A soft pack hangs at the right side of a back-carried equipment case. This strap holds the top of the pack against the case, and must stow neatly when there is no pack.

- Anchor: two M4 screws in the case wall, one above the other, 25 mm apart, with 12 mm washers.
- Buckle: a 50 mm ladder lock on the same wall. Its near bar, 4 mm thick, is 99.5 mm behind the screws.
- Hoop: one leg of the case's load hoop, a 12 mm tube, rises past this wall, 2 mm off it. It leans backward, and crosses the strap's way 10 to 28 mm behind the screws. The stowed strap runs between it and the wall.
- Pack: up to 120 mm thick and 20 kg.
- The loose end must not flap or reach the controls on the back of the case.
- Worn outdoors; adjusted with gloves on.
- 40 a year.

A pack lies on the hoop's leg, whose outside is 2 + 12 = 14 mm off the wall. To go round the thickest pack, the strap must run out 134 mm and back 134 mm, so it needs about 270 mm more than its stowed length. I give it a tail of about 310 mm beyond the buckle, which leaves about 40 mm to grip.

It is plain webbing, 50 mm wide to fill the buckle and 2 mm thick, cut to length. Two 4.5 mm holes take the anchor screws. The cloth runs on 11 mm past them, so that the washers lie wholly on it. If the whole weight of the pack, 200 N, came on the strap, the pull beside the two holes would be only 200 / ((50 - 9) × 2) = 2.4 MPa.

When no pack is carried, the tail is folded to and fro in 48 mm lengths between the anchor and the buckle. That keeps it on the side wall, away from the controls. The folds still need hook and loop, sewn on, to hold them.

The model, in CadQuery:

```python
"""Side load strap. For the top of the right pack. Unused, it is stowed behind the hoop's leg, as drawn here.
x runs backward, y out from the case's middle and z up: the anchor screws are at x = 202, the wall's outside at y = 190, and the strap's middle at z = 360."""

import math

import cadquery as cq

CLEAR = {3: 3.4, 4: 4.5, 5: 5.5, 6: 6.6, 8: 9, 12: 12.5}
STRAP_T = 2
CASE_HALF = 190
BEND_R = 3
PLY = 2.2
BAR_PITCH = 9
LOAD_STRAPS = {"upper": (50, 410, 360), "lower": (38, 255, 204)}  # width, height at the front and at the back
SIDE_ANCHOR, SIDE_LOCK, SIDE_FOLDS, TAB_END = 202, 306, (233, 281), 11  # x of the anchor screws, of the buckle's middle and of the folds' two ends; TAB_END is the cloth past the screws
TAB_Z = [LOAD_STRAPS["upper"][2] + s * LOAD_STRAPS["upper"][0] / 4 for s in (-1, 1)]
SIDE_STRAP_SCREWS = [(SIDE_ANCHOR, z) for z in TAB_Z]

OVER_CASE = CASE_HALF + STRAP_T / 2


def bend(x, y, before, after, side):
    """Start, middle and end of a bend round (x, y), on the strap's left (side 1) or right (side -1) face. before and after are the strap's headings in degrees."""
    r = math.copysign(BEND_R, after - before) - side * STRAP_T / 2
    headings = [math.radians(h) for h in (before, (before + after) / 2, after)]
    return [(x + r * math.sin(h), y - r * math.cos(h)) for h in headings]


width, _, z = LOAD_STRAPS["upper"]
bar = SIDE_LOCK - BAR_PITCH / 2
tail_y = OVER_CASE + PLY

# Round the buckle's bar, then down a slope until the tail lies on the first ply
slope = math.atan2(2 * BEND_R - PLY, 9 - 4)
setback = BEND_R * math.tan(slope / 2)
down = 180 + math.degrees(slope)
bends = [
    (bar, OVER_CASE + BEND_R, 0, 180),
    (bar - 4 + setback, OVER_CASE + BEND_R, 180, down),
    (bar - 9 - setback, tail_y + BEND_R, down, 180),
]

# The tail is folded to and fro, each ply farther out
for k in range(5):
    fold_y = tail_y + (2 * k + 1) * BEND_R
    if k % 2 == 0:
        bends.append((SIDE_FOLDS[0] + BEND_R, fold_y, 180, 0))
    else:
        bends.append((SIDE_FOLDS[1] - BEND_R, fold_y, 0, 180))
end_y = tail_y + 10 * BEND_R

# Out along the strap's right face and back along its left
outline = cq.Workplane("XY", origin=(0, 0, z - width / 2)).moveTo(SIDE_ANCHOR - TAB_END, CASE_HALF)
for b in bends:
    start, middle, end = bend(*b, -1)
    outline = outline.lineTo(*start).threePointArc(middle, end)
outline = outline.lineTo(SIDE_FOLDS[1], end_y - STRAP_T / 2).lineTo(SIDE_FOLDS[1], end_y + STRAP_T / 2)
for b in reversed(bends):
    start, middle, end = bend(*b, 1)
    outline = outline.lineTo(*end).threePointArc(middle, start)
strap = outline.lineTo(SIDE_ANCHOR - TAB_END, CASE_HALF + STRAP_T).close().extrude(width)

screw_holes = (
    cq.Workplane("XZ", origin=(0, CASE_HALF, 0))
    .pushPoints(SIDE_STRAP_SCREWS)
    .circle(CLEAR[4] / 2)
    .extrude(-STRAP_T)
)

result = strap.cut(screw_holes)
```
